We need 3,000 of these a year, two to each air gripper. Each slides 7.25 mm outwards and carries the user's jaw.

Take heights from the guide's floor and X from the gripper's centre plane, closed.
- Guide: T-slot 17 wide, 5 high, mouth 11.8, ending at X 27. The opposite finger closes to X 0.
- Drive: a cam's T-rail, 7 wide and 2.6 thick on a 2.6 web, 39° from vertical, running outwards as it descends. Its inner flank passes through X 0 at height 6; the track behind it is 3.2 wide.
- Jaw: end 5 x 8, inner face X 7.25, top at 37.5; M3 screws at 33.5 and 26.5.
- Rubber boot, centred on X 9.75: 7.2 mm bead at 17.9 to 19.5, then a 9.2 mm pocket to 21.5.

Load is 36 N at the top, either way, 90 cycles a minute, greased once.

Wear matters more than strength here. The 8 mm neck sees 36 x 29.7 = 1,070 N mm above its root radius, only 21 MPa, but base and slot slide on every cycle. So I take C45 bar, turn the neck, mill the rest, harden the base, grind it and phosphate it.

The base is 19.5 mm long. At full opening its heel stops 0.25 mm inside the guide, so the base never overhangs. Its flanges run with 0.07 mm of play after coating. The nose lies on the centre plane and is the closing stop.

The slanted T-slot has two hooks 2.3 mm thick that reach behind the cam's rail to be pulled. No grinding wheel gets in, so the slot is broached before hardening and has 0.15 mm of play.

A 10 mm knob above the neck keeps the boot's bead from riding up.

The model, in FreeCAD:

```python
"""Finger. Origin: on the neck's axis, in the floor of the guide. The nose points to -x.

The neck's axis is at X 9.75 from the gripper's centre plane, closed. GUIDE_Z, APEX_Z, KNOB_Z, KNOB_END and OVERALL_L
count from the gripper's rear face, 45.5 below the guide's floor.
"""

from math import radians, tan
import FreeCAD as App
import Part
from FreeCAD import Vector

CLOSED_GAP = 14.5
WEDGE = 39  # the rails' angle to the vertical
RATIO = tan(radians(WEDGE))
RUNNING_PLAY = 0.06  # in the guide, as drawn; the guide is cut 0.04 wider for its anodising, which leaves 0.07 after all coats
RAIL_PLAY = 0.15  # the fingers' slots stay as hardened; air pressure keeps each rail on one flank
ROOT_R = 0.5  # in the inside corners of hardened steel
M3 = (3, 0.5)
SMALL_MOUTH = 0.2
LEAD_IN = 0.3
GUIDE_Z, GUIDE_W, GUIDE_H = 45.5, 17, 5  # T-slot
APEX_Z = 51.5  # where the rails' inner flanks would meet
RAIL_W = 2.6
OVERALL_L, TIP_T, TIP_W, TIP_CHAMFER = 83, 5, 8, 0.3
JAW_HOLE_END, JAW_HOLE_PITCH = 4, 7  # M3 for the user's jaws
FINGER_X = (CLOSED_GAP + TIP_T) / 2
NECK_D, NECK_ROOT_R = 8, 0.8  # slim, to leave room for the boot's fold
KNOB_D, KNOB_Z, KNOB_END, KNOB_CHAMFER = 10, 65, 67, 0.25  # the boot is buttoned over it
BASE_L, BASE_H, BASE_CHAMFER = 19.5, 7, 0.4
BASE_STEP_W, BASE_STEP_L = 10.6, 16.5
SLOT_MOUTH_Z = GUIDE_H - BASE_CHAMFER  # the slope of the slot's mouth also chamfers the flanges' noses
HOOK_W, HOOK_GAP = 2.4, 3.8  # the hooks that reach into the cam's tracks
RAIL_SLOT_W = 7.8  # broached soft, as no grinding wheel gets in after hardening
X, Y, Z = Vector(1, 0, 0), Vector(0, 1, 0), Vector(0, 0, 1)


def edges_along(shape, axis):
    """The straight edges parallel to an axis."""
    return [e for e in shape.Edges if isinstance(e.Curve, Part.Line) and abs(e.Curve.Direction.dot(axis)) > 0.9999]


def rounded_box(length, width, height, corner, axis):
    """A box from its low corner, with ROOT_R on the edges along an axis."""
    box = Part.makeBox(length, width, height, corner)
    return box.makeFillet(ROOT_R, edges_along(box, axis))


nose, heel, top = -FINGER_X, BASE_L - FINGER_X, OVERALL_L - GUIDE_Z
# Square to the +X rail through the apex: x runs outward from the rail's inner flank, -z along the rail toward the rear
rail = App.Placement(Vector(nose, 0, APEX_Z - GUIDE_Z), App.Rotation(Y, -WEDGE))
play = RUNNING_PLAY / 2
knob, knob_end, flange_top = KNOB_Z - GUIDE_Z, KNOB_END - GUIDE_Z, GUIDE_H - play

# Base, with a chamfered sole
base_w = GUIDE_W - RUNNING_PLAY
finger = Part.makeBox(BASE_L, base_w, BASE_H - play, Vector(nose, -base_w / 2, play))
finger = finger.makeChamfer(BASE_CHAMFER, edges_along(finger, Z))
finger = finger.makeChamfer(LEAD_IN, [e for e in finger.Edges if e.CenterOfMass.z < play + 0.001])

# A step on each side and at the heel leaves the chamfered flanges that run in the guide
for y in (BASE_STEP_W / 2, -BASE_STEP_W / 2 - GUIDE_W):
    finger = finger.cut(rounded_box(2 * BASE_L, GUIDE_W, BASE_H, Vector(-BASE_L, y, flange_top), X))
finger = finger.removeSplitter()
finger = finger.cut(rounded_box(BASE_L, 2 * GUIDE_W, BASE_H, Vector(nose + BASE_STEP_L, -GUIDE_W, flange_top), Y))
finger = finger.removeSplitter()
rim = [e for e in finger.Edges if abs(e.CenterOfMass.z - flange_top) < 0.001]
finger = finger.makeChamfer(
    LEAD_IN,
    [e for e in rim if abs(e.CenterOfMass.y) > base_w / 2 - 0.001 or e.CenterOfMass.x > heel - BASE_CHAMFER],
)

# Neck, and the knob that keeps the boot's bead
finger = finger.fuse(Part.makeCylinder(NECK_D / 2, knob - BASE_H, Vector(0, 0, BASE_H)))
finger = finger.fuse(Part.makeCylinder(KNOB_D / 2, knob_end - KNOB_CHAMFER - knob, Vector(0, 0, knob)))
finger = finger.fuse(
    Part.makeCone(KNOB_D / 2, KNOB_D / 2 - KNOB_CHAMFER, KNOB_CHAMFER, Vector(0, 0, knob_end - KNOB_CHAMFER))
)
finger = finger.removeSplitter()
neck_root = [e for e in finger.Edges if isinstance(e.Curve, Part.Circle) and abs(e.CenterOfMass.z - BASE_H) < 0.001]
finger = finger.makeFillet(NECK_ROOT_R, neck_root)

# Tip, with the threads for the user's jaws
finger = finger.fuse(Part.makeBox(TIP_T, TIP_W, top - knob_end, Vector(-TIP_T / 2, -TIP_W / 2, knob_end)))
finger = finger.removeSplitter()
finger = finger.makeChamfer(TIP_CHAMFER, [e for e in finger.Edges if e.CenterOfMass.z > top - 0.001])
mouth_r = M3[0] / 2 + SMALL_MOUTH
for k in (0, 1):
    z = top - JAW_HOLE_END - k * JAW_HOLE_PITCH
    finger = finger.cut(Part.makeCylinder(M3[0] / 2, TIP_T, Vector(-TIP_T / 2, 0, z), X))
    for side in (1, -1):
        finger = finger.cut(Part.makeCone(mouth_r, 0, mouth_r, Vector(side * TIP_T / 2, 0, z), X * -side))

# Slanted face, T-slot for the cam's rail, and the slot's square mouth
slot = Part.makeBox(BASE_H, 2 * GUIDE_W, BASE_L, Vector(-HOOK_W - BASE_H, -GUIDE_W, -BASE_L))
slot = slot.multiFuse([
    Part.makeBox(2 * HOOK_W, HOOK_GAP, BASE_L, Vector(-HOOK_W, -HOOK_GAP / 2, -BASE_L)),
    rounded_box(RAIL_W + RAIL_PLAY, RAIL_SLOT_W, BASE_L, Vector(-RAIL_PLAY / 2, -RAIL_SLOT_W / 2, -BASE_L), Z),
]).removeSplitter()
slot.Placement = rail
finger = finger.cut(slot)
mouth = [(nose, SLOT_MOUTH_Z), (nose + (BASE_H - SLOT_MOUTH_Z) / RATIO, BASE_H), (nose, BASE_H), (nose, SLOT_MOUTH_Z)]
mouth = Part.Face(Part.makePolygon([Vector(x, -GUIDE_W, z) for x, z in mouth]))
finger = finger.cut(mouth.extrude(Vector(0, 2 * GUIDE_W, 0)))

result = finger.removeSplitter()
Part.show(result)
```
